This plate closes one half of a rail cart's front frame, left or right of the middle line, and carries what stands under a weighing platform; 20 are needed a year. With x in mm back from the cart's front face and y out from the middle line, it lies between an end plate at x 15 and a bulkhead at 3,780, over a girder with two 12 mm walls between y 1,172 and 1,428, a skirt with its outer face at 1,850 and cross walls at x 614, 1,930 and 2,930, and it may reach y 2,100. Load cells press with 250 kN each on 300 mm square pads at x 770 and 2,930, y 1,300; two cable glands of 20 mm pass at x 840 and 3,000, y 1,010, safety blocks with an M10 screw stand at (80, 1,425) and (3,560, 1,775), and guide posts at y 1,768, all over walls or brackets.

The heavy loads all stand over steel, so the plate is squeezed more than bent. A 300 pad spans both girder walls, and 250 kN over 2 x 12 x 300 mm is 35 MPa. S355 of 10 mm is enough.

The plate is 3,765 x 1,875. Split on the middle line, it comes out of stock 2 m wide, and it overhangs the skirt by 25, which leaves a ledge for the weld. All holes go straight through, so the same piece turned over serves the other side, and there is one cutting program for both.

Between the cross walls and inside the girder nothing heavy stands on it. Two windows of 640 x 800 with 80 corners save about 40 kg each there. The windows and the outer edge are broken by 0.5, because hands meet them; the two ends and the middle seam are welded and stay square.

The part in FreeCAD (millimetres):

```python
"""Top plate. Half the frame's top."""

import FreeCAD as App
import Part
from FreeCAD import Vector

WIDTH = 3750
HALF = WIDTH / 2
SIDES = (-1, 1)
THIN = 10
STOUT = 15
BULKHEAD_X = 3780
TOP_WINDOWS, TOP_WINDOW = ((1350, 600), (2350, 600)), (640, 800)
EDGE_BREAK = 0.5  # ground on the plates whose edges a hand meets
STOP_SCREW = (10, 55, 22.4)  # ISO 10642
STOP_PADS = [(x, s * y) for x, y in ((80, 1425), (3560, 1775)) for s in SIDES]
TRAY_L = 3700
TRAY_MID = TRAY_L / 2
TRAY_WEB_X = (1250, 910)  # from the platform's middle
CELL_X = [TRAY_MID + s * sum(TRAY_WEB_X) / 2 for s in SIDES]
CELL_GLAND_Y = 1010
CELL_GLANDS = [(x + 70, CELL_GLAND_Y) for x in CELL_X]


def holes(points, d):
    return [Part.makeCylinder(d / 2, THIN, Vector(x, y, 0)) for x, y in points]


def window(at, size, r):
    box = Part.makeBox(size[0], size[1], THIN, Vector(at[0] - size[0] / 2, at[1] - size[1] / 2, 0))
    return box.makeFillet(r, [e for e in box.Edges if e.BoundBox.ZLength > THIN / 2])


def broken(blank, *seams):
    """A plate with the edges of its outline and windows broken on both faces; the sides given are welded, and stay square."""
    faces, free = sorted(blank.Faces, key=lambda f: f.CenterOfMass.z), []
    for face in (faces[0], faces[-1]):
        outer = face.OuterWire
        welded = [max(outer.Edges, key=lambda e: e.CenterOfMass.dot(side)) for side in seams]
        free += [e for e in outer.Edges if not any(e.isSame(w) for w in welded)]
        for wire in face.Wires:
            if not wire.isSame(outer) and len(wire.Edges) > 1:
                free += wire.Edges
    return blank.makeChamfer(EDGE_BREAK, free)


plate = Part.makeBox(BULKHEAD_X - STOUT, HALF, THIN, Vector(STOUT, 0, 0))
cutters = [window(at, TOP_WINDOW, 80) for at in TOP_WINDOWS]
cutters += holes(CELL_GLANDS, 20)
cutters += holes(STOP_PADS[1::2], STOP_SCREW[0])
plate = plate.cut(cutters)

result = broken(plate, Vector(1, 0, 0), Vector(-1, 0, 0), Vector(0, -1, 0))
Part.show(result)
```
